Two of these stand in each incubator chamber, one at each side, so we need 6,000 a year. Each leads air down along the chamber wall to a water pan on the floor, and carries one end of up to four shelves.

Heights count from the chamber floor, y from the channels' middle. The shelf channels lie against a plane 33.5 mm from the chamber wall. Floor and wall meet in a 25 mm radius. The chamber runs from y = -243 to 265 mm. A top duct lies over this part at 619.9 mm; its lip hangs down to 604.9 mm, 0.5 mm inward of the channels' plane, and stops this part tipping inward.

Shelf levels start at 58 mm and repeat every 35 mm, 15 in all. A channel's 1 mm web has 13 mm wide slots at y = ±200, whose upper edges must come to rest 20 mm above shelf level. It is hung and removed without tools. Each 23 kg shelf puts 113 N on this side. The air is humid, at 37 °C; the part lifts out for cleaning.

Thirty shelf seats and an air passage are wanted from one piece. A turret punch cuts the 1.5 mm stainless 304 sheet and lances the seats from it, so no hooks need welding on. Then the edges are folded, and the part is electropolished.

The face is 480 mm wide and 619 mm high. Flanges 32 mm deep close the passage at front and back up to 599 mm and end 1.5 mm from the wall. The top 20 mm has none, so that the part can tilt, foot inward, and come out from behind the top duct's lip. Their lower corners are cut off by 23 mm to clear the floor's radius.

The tabs are 12 mm wide, in 15 rows. Each rises at 45° and then points upward, 1.2 mm off the face, so a 1 mm web drops in behind it and rests on the ramp. They lie at y = ±200, so the same part, turned round, serves the other side.

An opening of 340 x 48 mm at the floor lets the air out beside the pan. Two feet, 70 mm wide, remain. Four shelves load them with 452 N / 210 mm² = 2.15 MPa.

The model, in CadQuery:

```python
"""Side duct.

x is the brief's y, and y is the height above the chamber floor; z points from the wall into the chamber, with the face at z = 0.
ROOM_Z and FIRST_LEVEL count from the ground under the incubator.
"""

from math import sqrt
import cadquery as cq

ROOM_H = 681
ROOM_Z = 452.5
LINER = 1
FLOOR = ROOM_Z - ROOM_H / 2
DUCT_D = 480
DUCT_H = 619
DUCT_WALL = 1.5
DUCT_FLANGE = 32
DUCT_NICK = 23
DUCT_TOP = 20
DUCT_VENT = (340, 48)
TAB_X, TAB_W, TAB_L, TAB_H, TAB_PITCH, TAB_ROWS = 200, 12, 12, 2.7, 35, 15
FIRST_LEVEL = 170
HOOK = 20
TAB_Y = FIRST_LEVEL - FLOOR + HOOK + TAB_L / 2 - LINER - DUCT_WALL * (0.5 + sqrt(0.5))  # the channel's slot seats on the tab's ramp


def block(x0, x1, y0, y1, z0, z1):
    return cq.Workplane("XY").box(x1 - x0, y1 - y0, z1 - z0, centered=False).translate((x0, y0, z0))


half, rise = DUCT_D / 2, DUCT_WALL * (sqrt(0.5) - 0.5)
tabs = [(x, TAB_Y + TAB_PITCH * row) for x in (-TAB_X, TAB_X) for row in range(TAB_ROWS)]
end = TAB_L - TAB_H * (sqrt(2) - 1)
tab = (
    cq.Workplane("YZ", origin=(0, -TAB_L / 2, 0))
    .polyline([(-1, -DUCT_WALL), (rise, -DUCT_WALL), (rise + TAB_H, TAB_H - DUCT_WALL), (end, TAB_H - DUCT_WALL), (end, TAB_H), (TAB_H - rise, TAB_H), (-rise, 0), (-1, 0)])
    .close()
    .extrude(TAB_W / 2, both=True)
)

inside = (
    block(DUCT_WALL - half, half - DUCT_WALL, 0, DUCT_H - DUCT_TOP, -DUCT_FLANGE, -DUCT_WALL)
    .edges("|Y and >Z")
    .fillet(DUCT_WALL)
)
# clears the floor's cove
nick = (
    cq.Workplane("YZ", origin=(0, 0, -DUCT_FLANGE))
    .polygon(4, 2 * DUCT_NICK)
    .extrude(DUCT_D, both=True)
)
slots = cq.Workplane("XY").pushPoints(tabs).box(TAB_W, TAB_L, 4 * DUCT_WALL)
hooks = cq.Workplane("XY").pushPoints(tabs).eachpoint(lambda loc: tab.val().moved(loc))

duct = (
    block(-half, half, 0, DUCT_H - DUCT_TOP, -DUCT_FLANGE, 0)
    .edges("|Y and >Z")
    .fillet(2 * DUCT_WALL)
    .cut(inside)
    .cut(nick)
    .union(block(4 - half, half - 4, 0, DUCT_H, -DUCT_WALL, 0))
    .cut(block(-DUCT_VENT[0] / 2, DUCT_VENT[0] / 2, 0, DUCT_VENT[1], -DUCT_WALL, 0))
    .cut(slots)
    .union(hooks)
)

result = duct
```
